A photo robot has fixed arms that hang from the shoulder and bend forward at the elbow, so that they seem to hold its screen. Each arm is two hollow halves joined on its flat middle plane. This part is one such half: outer on the right arm, inner on the left.

- The arm's top is open at 1,100 mm above the floor. A shoulder plug, about 85 mm front to back and 67 mm across both halves, is glued 28 mm deep into it.
- A backing strip inside laps 10 mm onto each half along the seam.
- Room: 38 mm from the middle plane to the torso's side, and 195 mm forward of the upper arm's axis to the screen's mount.
- A guest may push sideways with 120 N at 900 mm.
- It is seen from close by and painted white.
- Needed: 240 a year.

An arm that carries nothing only needs a skin. At 240 a year a steel mould would not pay, while a forming tool is cheap, so the half is vacuum-formed ABS with a 2.5 mm wall.

Forming sets the shape. The half is 36 mm deep, open toward the middle plane, with 2° of draft on its sides. The outer edge is rounded to 27 mm, which looks like an arm and keeps the sheet from thinning in a sharp corner. In outline, elbow, crook and wrist are rounded by 22 to 42 mm. The forearm ends 180 mm ahead of the axis, short of the screen's mount.

One trim does the rest, at the seam and across the top. The seam edge ends 0.075 mm short of the middle, half the glue line.

Just under the plug, 120 N makes 120 × 0.172 = 21 N m. The closed arm, about 90 by 72 mm, takes that at under 2 MPa.

The part in FreeCAD (millimetres):

```python
"""Arm shell B."""

import FreeCAD as App
import Part
from FreeCAD import Vector
import math

BOND = 0.15  # glue line
SEAM = BOND / 2  # formed halves end this far short of the middle
ARM_TOP = 1100
ARM_OUTLINE = [(-45, 1130), (-41, 922), (-186, 832), (-163, 758), (44, 862), (46, 1130)]
ARM_CORNERS = (22, 30, 30, 42)  # crook, two at the wrist, elbow
ARM_HALF, ARM_EDGE, ARM_DRAFT, ARM_WALL = 36, 27, 2, 2.5


def arm_outline(y, inset):
    """The rounded outline at height y, moved inwards by inset."""
    points = [Vector(x, y, z) for x, z in ARM_OUTLINE]
    count = len(points)
    normals = []  # into the arm, one for each side
    for i in range(count):
        side = points[(i + 1) % count] - points[i]
        normals.append(Vector(-side.z, 0, side.x).normalize())

    corners = []
    for i, radius in enumerate((0, *ARM_CORNERS, 0)):
        before, after = normals[i - 1], normals[i]
        miter = (before + after) * (1 / (1 + before.dot(after)))
        if radius == 0:
            corners.append([points[i] + miter * inset])
            continue
        if before.cross(after).y > 0:  # the crook bends the other way
            radius = -radius
        center = points[i] + miter * radius
        middle = (before + after).normalize()
        corners.append([center - n * (radius - inset) for n in (before, middle, after)])

    edges = []
    for i, corner in enumerate(corners):
        if len(corner) == 3:
            edges.append(Part.Arc(*corner).toShape())
        edges.append(Part.LineSegment(corner[-1], corners[(i + 1) % count][0]).toShape())
    return Part.Wire(edges)


def arm_body(inset=0):
    """Half an arm, on the +y side of its plane; it runs on a little past that plane and past its top."""
    end = ARM_HALF - inset
    draft = (end + 5) * math.tan(math.radians(ARM_DRAFT))
    arm = Part.makeLoft([arm_outline(-5, inset), arm_outline(end, inset + draft)], True, True)
    rim = [
        e for e in arm.Edges
        if all(abs(v.Y - end) < 0.01 for v in e.Vertexes) and e.CenterOfMass.z < ARM_TOP
    ]
    return arm.makeFillet(ARM_EDGE - inset, rim)


shell = arm_body().cut(arm_body(ARM_WALL))
result = shell.common(Part.makeBox(600, 100 - SEAM, ARM_TOP - 700, Vector(-300, SEAM, 700)))
Part.show(result)
```
